Design the pin on which a drone's rear arm folds through 180°. It turns with the arm in a plastic barrel, and a spring-loaded cam on it holds the arm at both ends.

z = 0 is where the cam follower seats. On the minus side the barrel's bore is 4.56 mm wide down to z = -5.4. Then comes the arm's socket, 4.56 mm round with flats 3.06 mm apart, to z = -11.2, with a 1.7 mm screw across the flats at z = -8.7. On the plus side: the follower, 1.2 mm thick, its 4.56 mm hole cut by flats at -1.88 and +1.63 mm; a sliding cup with a 3.08 mm bore; a DIN 6799 2.3 clip seated at z = 11.6; and an end plate from z = 12.8 to 13.6 with a 3.16 mm hole.

The spring presses 88 to 130 N between follower and clip. Folding takes about 0.5 N m. The rotor pulls 8 N sideways, 63 mm out from z = 0 on the arm's side. It also pulls 100 mm beside the pin's axis, and the arm's stop on the barrel takes this twist of 0.8 N m, 5.3 mm from the axis at z = -4. That presses the pin sideways with 150 N, square to the rotor's pull. 100,000 a year, outdoors.

The pin is a bearing, a key and a spring anchor in one, so it is hardened 420 stainless steel. Metal injection moulding gives the flats and the cross hole their form, and the journals are ground.

A 4.5 mm journal runs in the barrel. From z = -5.3 it has flats 3.0 mm apart, which turn it with the arm, and a third flat on the +x side, 1.9 mm from the axis; a 1.8 mm hole takes the screw. At this hole 8 N x 54 mm = 0.43 N m gives about 145 MPa. The stop's 150 N x 4.7 mm = 0.7 N m, square to it, adds at most 95 MPa, and hardened 420 carries the 240 MPa easily.

Above the seat, flats at -1.85 and +1.6 mm key the follower, and being unequal they let it on one way round only. The ledges they leave are 2.1 mm² together; the follower, with its wider hole, bears on 1.9 mm² of them, and 130 N press there with about 70 MPa.

The two flats that turn the pin are equal, and alone they let it into the socket half a turn out as well, where the cam pushes the arm off its stops instead of holding it there. The third flat is there to prevent this, and it needs its match in the socket. The arm's designer is asked for that: a flat 1.93 mm from the axis, over the socket's whole depth, on the side that faces aft when the arm is open. Half a turn out, the pin's round side, 2.25 mm from the axis, then stands 0.32 mm too far out to go in. In a socket without this flat the pin still fits both ways.

The 3 mm shank guides the cup, has a 2.3 mm groove for the clip, and runs on to z = 14.2, through the end plate, which steadies its tip.

The part in build123d (millimetres):

```python
"""Rear hinge pin.

z = 0 is the follower's seat. JOINT_FACE, PIVOT_CUP, PIVOT_END and CROSS_SCREW are counted the other way, toward the arm: a place p among them lies at z = PIVOT_CUP - p.
"""

import math
from build123d import *

DRAFT = 1.0
JOINT_FACE = -3
PIN_D, PIN_FLATS, FOLLOWER_T, CLIP_Z = 3, (-1.85, 1.6), 1.2, 11.6  # unequal flats take the follower one way round only
PIVOT_CUP = -8.5
PIVOT_END = -21.3
JOURNAL_D = 4.5
CROSS_SCREW = 0.2
SOCKET_FLATS = 3
THIRD_FLAT = 1.9  # from the axis, on the +x side only; with its match in the socket it lets the pin into the arm one way round only
SIDES = (1, -1)
ACROSS_Y = Plane((0, 0, 0), (1, 0, 0), (0, -1, 0))  # sketch (x, z), built toward -y


def tan(degrees):
    return math.tan(math.radians(degrees))


def post(x, y, d, start, end, draft=DRAFT, at=Plane.XY):
    """A round post or hole of diameter d at start, run to end; a positive draft narrows it on the way."""
    place = Plane(at.from_local_coords((x, y, start)), at.x_dir, at.z_dir * math.copysign(1, end - start))
    height = abs(end - start)
    return Solid.make_cone(d / 2, d / 2 - height * tan(draft), height, place) if draft else Solid.make_cylinder(d / 2, height, place)


def block(x, y, z):
    return Solid.make_box(abs(x[1] - x[0]), abs(y[1] - y[0]), abs(z[1] - z[0]), Plane((min(x), min(y), min(z))))


def cut(solids):
    add(solids, mode=Mode.SUBTRACT)


def common(a, b):
    return Compound(list((a & b).solids()))


def pin_key(start, end, play=0.0):
    return common(post(0, 0, JOURNAL_D + play, start, end, 0), block((PIN_FLATS[0] - play / 2, PIN_FLATS[1] + play / 2), (-3, 3), (start, end)))


KEY_H = FOLLOWER_T - 0.05


def cam_pin(length, clip):
    """From the shoulder up: the follower's key, the cup's journal, and the clip's groove."""
    radius = PIN_D / 2
    with BuildPart() as pin:
        with BuildSketch(Plane.XZ):
            Polygon((0, 0), (radius, 0), (radius, clip), (1.15, clip), (1.15, clip + 0.65), (radius, clip + 0.65), (radius, length - 0.3), (radius - 0.3, length), (0, length), align=None)
        revolve(axis=Axis.Z)
        add(pin_key(0, KEY_H))
    return pin.part


face, cross = PIVOT_CUP - JOINT_FACE, PIVOT_CUP - CROSS_SCREW
with BuildPart() as pin:
    add(post(0, 0, JOURNAL_D, 0, PIVOT_CUP - 2.5, 0))
    chamfer(pin.faces().sort_by(Axis.Z)[0].edges(), 0.3)
    cut([block((-5, 5), (s * SOCKET_FLATS / 2, s * 5), (face + 0.2, -20)) for s in SIDES] + [post(0, cross, 1.8, -5, 5, 0, ACROSS_Y)])
    cut(block((THIRD_FLAT, 5), (-5, 5), (face + 0.2, -20)))
    add(cam_pin(PIVOT_CUP - PIVOT_END + 1.4, CLIP_Z))

result = pin.part
```
